- Closes one long side of a shallow box beam that carries glass, and gives a cup rail its seat.
- Datum: the beam's middle; y along this side.
- Back plate: 6 mm steel, straight along this side from y = -370 to 250.
- Front cover: 70 mm ahead of the back plate.
- Rail: 50 mm wide, lies on the outside, centred in the 70 mm. M10 bolts at y = -300, -40 and 210.
- Load: half of a 250 kg pane at y = 540, on the rail, with the beam upright or flat. The worst bolt pulls with about 3.5 kN.
- The inside holds hoses and vessels and is hard to reach later.
- 120 a year.

Nobody can hold a nut inside the closed beam, so the bolts need threads in this part. A 10 mm thickness gives M10 one diameter of thread. The load's 3.5 kN put only some 20 MPa on it. Tightening asks more: a class 8.8 bolt then pulls with about 28 kN, eight times as much, which makes some 160 MPa. S355 yields in shear at about 205 MPa, so it will do and no weld nuts are needed.

The strip is 70 mm wide and stands on edge on the back plate. Welded there, it also stiffens the thin plate along its length. The rail's 50 mm foot lies wholly on it.

It is 620 mm long, the full straight side, which puts the outer bolts 510 mm apart against the overhanging glass. The laser cuts the strip from plate, and the three holes are tapped through at 70, 330 and 580 mm from one end.

The model, in build123d:

```python
"""Beam edge. z runs along the strip, from its end at the beam's y = -370; x runs across its 70 mm."""

from collections import namedtuple
from build123d import *

NY = (0, -1, 0)
NZ = (0, 0, -1)
UP, DOWN = (Align.CENTER, Align.CENTER, Align.MIN), (Align.CENTER, Align.CENTER, Align.MAX)
BEAM_W = 740
BEAM_GAP = 70
BEAM_CORNER = (120, 145)
EDGE_T = 10
RAIL_BOLTS = (-300, -40, 210)
PITCH = {4: 0.7, 5: 0.8, 6: 1, 8: 1.25, 10: 1.5, 12: 1.75, 14: 2, 16: 2, 20: 1.5, 24: 2, 30: 2}
Bore = namedtuple("Bore", "kind at along d depth blind pitch sink", defaults=(False, 0, 0))


def drilled(points, z, d, depth, along=NZ, blind=False, sink=0):
    """Holes at points (x, y) on height z, or at points (x, y, z) if z is None."""
    return [Bore("drilled", p if z is None else (*p, z), along, d, depth, blind, 0, sink) for p in points]


def tapped(points, z, size, depth, along=NZ, blind=False):
    d, pitch = size if isinstance(size, tuple) else (size, PITCH[size])
    return [h._replace(kind="tapped", pitch=pitch) for h in drilled(points, z, d, depth, along, blind)]


def core_of(hole):
    """Diameter and depth of the drill under a hole."""
    return (round(hole.d - hole.pitch + 1e-6, 1) if hole.pitch else hole.d), hole.depth + 3 * hole.pitch * hole.blind


def drill(holes):
    for hole in holes:
        core, depth = core_of(hole)
        with Locations(Plane(hole.at, z_dir=hole.along)):
            Cylinder(hole.d / 2, hole.depth, align=UP, mode=Mode.SUBTRACT)
            if hole.sink:
                Cone(hole.sink / 2, 0, hole.sink / 2, align=UP, mode=Mode.SUBTRACT)
            if hole.kind == "bored":
                with Locations((0, 0, hole.depth)):
                    Cone(0, hole.sink / 2, hole.sink / 2, align=DOWN, mode=Mode.SUBTRACT)
            if hole.blind:
                Cylinder(core / 2, depth, align=UP, mode=Mode.SUBTRACT)
                with Locations((0, 0, depth)):
                    Cone(core / 2, 0, 0.3 * core, align=UP, mode=Mode.SUBTRACT)


BEAM_EDGE_HOLES = tapped([(0, EDGE_T / 2, y + BEAM_W / 2) for y in RAIL_BOLTS], None, 10, EDGE_T, NY)

with BuildPart() as part:
    Box(BEAM_GAP, EDGE_T, BEAM_W - BEAM_CORNER[0], align=UP)
    drill(BEAM_EDGE_HOLES)

result = part.part
```
